Two driven wheels move a 130 g drawing robot with a 30 g load over paper and desks, and the distance it draws depends on the tyre's diameter and line of contact. The wheel's rim is 26.2 mm across and 4.6 mm wide, with a ridge in its middle 27.2 mm across and 1.4 mm wide; its axle should ride 15 to 15.3 mm above the desk, and it turns in an opening 6.6 mm wide that follows a 32 mm circle. Each tyre passes on up to 16 mN m, the wheels stand 53.6 mm apart, and the tyre must go on by hand without glue. Make 40,000 a year.

Grip without marks on paper, and a fit without glue, point to a soft ring stretched over the rim. Silicone does both, and is pressed in a mould.

The bore is 25.6 mm, 0.6 mm under the rim, a stretch of 2.3 %. A groove with the same undersize fits the ridge and stops the tyre from walking sideways.

It is moulded 30 mm across. Rubber keeps its volume, so on the rim it grows to √(30² - 25.6² + 26.2²) = 30.5 mm. The axle then rides at 15.25 mm, and 0.75 mm stays free in the opening.

Shoulders of 1.9 mm radius leave a flat tread only 0.8 mm wide. The contact line can then wander by no more than 0.4 mm on each wheel, which keeps turns repeatable. The mould parts at the shoulder, so no flash lies on the tread.

CAD program (build123d, mm):

```python
"""Tyre."""

import functools
from build123d import *

TYRE_D = 30
TYRE_W = 4.6
TYRE_R = 1.9
RIM_D = 26.2
RIDGE_D = 27.2
RIDGE_W = 1.4
TYRE_GRIP = 0.6  # the tyre is drawn as moulded; stretched on the rim it grows to 30.5


def profile(*points, rounds=()):
    """A half section (radius, z) to revolve; rounds: (corner, radius)."""
    with BuildSketch(Plane.XZ) as half:
        with BuildLine():
            Polyline(*points, close=True)
        make_face()
        for corner, radius in rounds:
            fillet(half.vertices().sort_by_distance((*points[corner], 0))[0], radius)
    return half.sketch


@functools.cache
def make_tyre():
    w, rim, ridge = TYRE_W / 2, (RIM_D - TYRE_GRIP) / 2, (RIDGE_D - TYRE_GRIP) / 2
    with BuildPart() as tyre:
        revolve(profile((rim, -w), (TYRE_D / 2, -w), (TYRE_D / 2, w), (rim, w), (rim, RIDGE_W / 2), (ridge, RIDGE_W / 2), (ridge, -RIDGE_W / 2),
                        (rim, -RIDGE_W / 2), rounds=[(1, TYRE_R), (2, TYRE_R)]), Axis.Z)
    return tyre.part


result = make_tyre()
```
